Job: give a filter's foam gasket a flat face to seal against, along the long wall of a sheet housing.

Heights are from the sealing plane, which faces down; insets are from the wall's inner face.

- Gasket: 8 mm wide, inset 5.2 to 13.2, pressing up with 0.12 N per mm of length.
- Cross ledges at both ends leave 1133.5 mm between them.
- Two motor hangers, 24 mm wide, centred 82 mm either side of mid-length. Each stands 0.76 mm off the wall and ends 1.76 mm above the plane. A 3.2 mm rivet passes wall and hanger at height 6.8.
- The motor plate's flange comes down to height 18.8.

The piece is put on the wall in a jig before the hangers arrive, so its position scatters a little. Clean, dry air; 6,000 a year.

A plain angle does this: a level leg to seal on and an upright leg to spot-weld to the wall. It is laser-cut from zinc-coated steel and bent once.

The hangers leave 0.76 mm at the wall, so the sheet is 0.76 mm and fills the gap. That is strong and stiff enough: the gasket's push at 8.9 mm from the upright gives 0.12 × 8.9 × 6 / 0.76² = 11 MPa, and bends the level leg there by 4 × 0.12 × 8.9³ / (210,000 × 0.76³) = 0.004 mm.

The level leg is 20 mm wide, so the gasket lies wholly on its flat part, clear of the bend. The upright is 16 mm high and stays under the motor plate's flange at 18.8 mm. At 1132.5 mm long, the seat leaves 0.5 mm to the cross ledge at each end for sealant.

Two holes let the hanger rivets through. They are 4.5 mm for a 3.2 mm rivet, to absorb the scatter of the welding jig.

CAD program (FreeCAD, mm):

```python
"""Long seat. x runs down from the sealing plane, so a height is -x; y runs along the wall from mid-length, z inward from the wall's inner face."""

import math

import FreeCAD as App
import Part
from FreeCAD import Vector

LENGTH, WIDTH, DEPTH = 1175, 575, 170
T, BEND_R = 0.76, 1  # zinc-coated sheet, inner bend radius
M4_HOLE = 4.5
FILTER_H = 35
FILTER_TOP = DEPTH - FILTER_H
GASKET_GAP = 6.2
SEAT, SEAT_LEG, SEAT_W = FILTER_TOP - GASKET_GAP, 16, 20
LONG_SEAT, SHORT_SEAT = LENGTH - 2 * (T + SEAT_W) - 1, WIDTH - 2 * (2 * T + BEND_R)
SEAT_RIVETS = [(122, y) for y in (-82, 82)]  # down from the housing's top face, which is SEAT above the sealing plane, and along the wall; the rivets also hold the motor hangers


def make_short_seat(length=SHORT_SEAT):
    y = -length / 2
    outer_r = BEND_R + T
    c = Vector(-outer_r, y, outer_r)  # bend centre
    diagonal = Vector(math.sqrt(0.5), 0, -math.sqrt(0.5))

    leg_outer, leg_inner = Vector(-SEAT_LEG, y, 0), Vector(-SEAT_LEG, y, T)
    wall_outer, wall_inner = Vector(0, y, SEAT_W), Vector(-T, y, SEAT_W)
    outer_start, outer_end = c + Vector(0, 0, -outer_r), c + Vector(outer_r, 0, 0)
    inner_start, inner_end = c + Vector(BEND_R, 0, 0), c + Vector(0, 0, -BEND_R)

    section = Part.Wire([
        Part.makeLine(leg_outer, outer_start),
        Part.Arc(outer_start, c + diagonal * outer_r, outer_end).toShape(),
        Part.makeLine(outer_end, wall_outer),
        Part.makeLine(wall_outer, wall_inner),
        Part.makeLine(wall_inner, inner_start),
        Part.Arc(inner_start, c + diagonal * BEND_R, inner_end).toShape(),
        Part.makeLine(inner_end, leg_inner),
        Part.makeLine(leg_inner, leg_outer),
    ])
    return Part.Face(section).extrude(Vector(0, length, 0))


seat = make_short_seat(LONG_SEAT)
for x, y in SEAT_RIVETS:
    # wide, for the scatter of the welding jig
    seat = seat.cut(Part.makeCylinder(M4_HOLE / 2, 3 * T, Vector(x - SEAT, y, -T)))

result = seat
Part.show(result)
```
